The triangular corner of a twisty puzzle needs a cover that shows a colour film, a triangle 19.5 mm on a side. All depths are from the finished face: the corner piece has a triangular seat 22 mm on a side at 1.5 mm, with a central triangular hollow 11.5 mm on a side, its corners rounded at 1.2 mm and its sides straight for 3.2 mm. Neighbouring layers sweep past on three slanting planes, which leave a triangle of 27.1 mm at the face but only 23.5 mm at the seat; a hand may press on the cover with 110 N, and the yearly need is 160,000.

The cover should look as large as the sweeping layers allow, but the room narrows beneath it. A triangle of 25 mm side fits at the face and leaves a border round the film. At the seat it would be 1.5 mm too large, so its underside is bevelled along the three planes from about 0.9 mm down.

It is moulded in ABS in a two-plate tool, parted under the rounded top edge and gated in a tip, where nothing slides.

The tile is 1.5 mm thick and rests on the seat, which takes the hand's pressure. A hollow plug, 3 mm long with a 1.1 mm wall, locates it with 0.02 mm of interference. Three tapered crush ribs in the plug's corners, 0.14 mm proud, do the gripping, so the fit doesn't depend on the flat sides being exact.

The model, in FreeCAD:

```python
"""Corner cap."""

import math

import FreeCAD as App
import Part
from FreeCAD import Vector

WIDTH = 70  # across opposite oblong faces
LAYER = 15
SLOPE = 27
TRIANGLE = 25  # side of a corner's tile
ROUND, TILE_EDGE = 1, 0.7
PLAY = 0.2  # between layers; drawn open, though the springs close it where the pieces bear
WALL = 1.2
LAND = 0.6
LEAD_IN = 0.5
CAP, PLUG, PLUG_WALL = 1.5, 3, 1.1
SNUG, PRESS, RIB_R = 0.02, 0.3, 0.2  # interference across a cap's plug, and across its crush ribs
CORNER_ROOM = 11.5
GAP = PLAY / 2
HALF = WIDTH / math.sqrt(2) - LAYER  # from the middle of the puzzle to a square face
CORNER_FACE = App.Placement(
    Vector(*((HALF + 2 * LAYER) / 3,) * 3),
    App.Rotation(Vector(-1, 1, 0), Vector(-1, -1, 2), Vector(1, 1, 1), "ZXY"),
)


def triangle(side, radius, grow=0):
    """A rounded triangle, with its outline moved outwards by grow."""
    reach = side / math.sqrt(3) - 2 * radius  # to the centres of the rounded corners
    points = [
        Vector(reach * math.cos(math.radians(a)), reach * math.sin(math.radians(a)), 0)
        for a in (90, 210, 330)
    ]
    return Part.Face(Part.makePolygon(points + points[:1])).makeOffset2D(radius + grow)


def peak():
    """The room between three outer cuts, with its edges rounded."""
    box = Part.makeBox(SLOPE, SLOPE, SLOPE, Vector(*(LAYER + GAP,) * 3))
    return box.makeFillet(LEAD_IN, box.Edges)


room = peak()
room.Placement = CORNER_FACE.inverse()

lid = triangle(TRIANGLE, ROUND).extrude(Vector(0, 0, -CAP))
top_edges = [e for e in lid.Edges if e.BoundBox.ZMin > -CAP / 2]
lid = lid.makeFillet(TILE_EDGE, top_edges).common(room)

under = Vector(0, 0, -CAP)
down = Vector(0, 0, -PLUG)
hollow = triangle(CORNER_ROOM, WALL, -PLUG_WALL).translated(under).extrude(down)
plug = triangle(CORNER_ROOM, WALL, SNUG / 2).translated(under).extrude(down)
end_edges = [e for e in plug.Edges if e.BoundBox.ZMax < -CAP - PLUG / 2]
plug = plug.makeChamfer(PLAY, end_edges).cut(hollow)

# tapered crush ribs, where they can't bulge a sliding face
tip = PLAY - CAP - PLUG
rib_y = CORNER_ROOM / math.sqrt(3) - WALL + PRESS / 2 - RIB_R
rib = Part.makeCone(0, RIB_R, LAND, Vector(0, rib_y, tip)).fuse(
    Part.makeCylinder(RIB_R, -CAP - tip - LAND, Vector(0, rib_y, tip + LAND))
)
ribs = [rib.rotated(Vector(0, 0, 0), Vector(0, 0, 1), a) for a in (0, 120, 240)]

result = lid.fuse([plug] + ribs).removeSplitter()
Part.show(result)
```
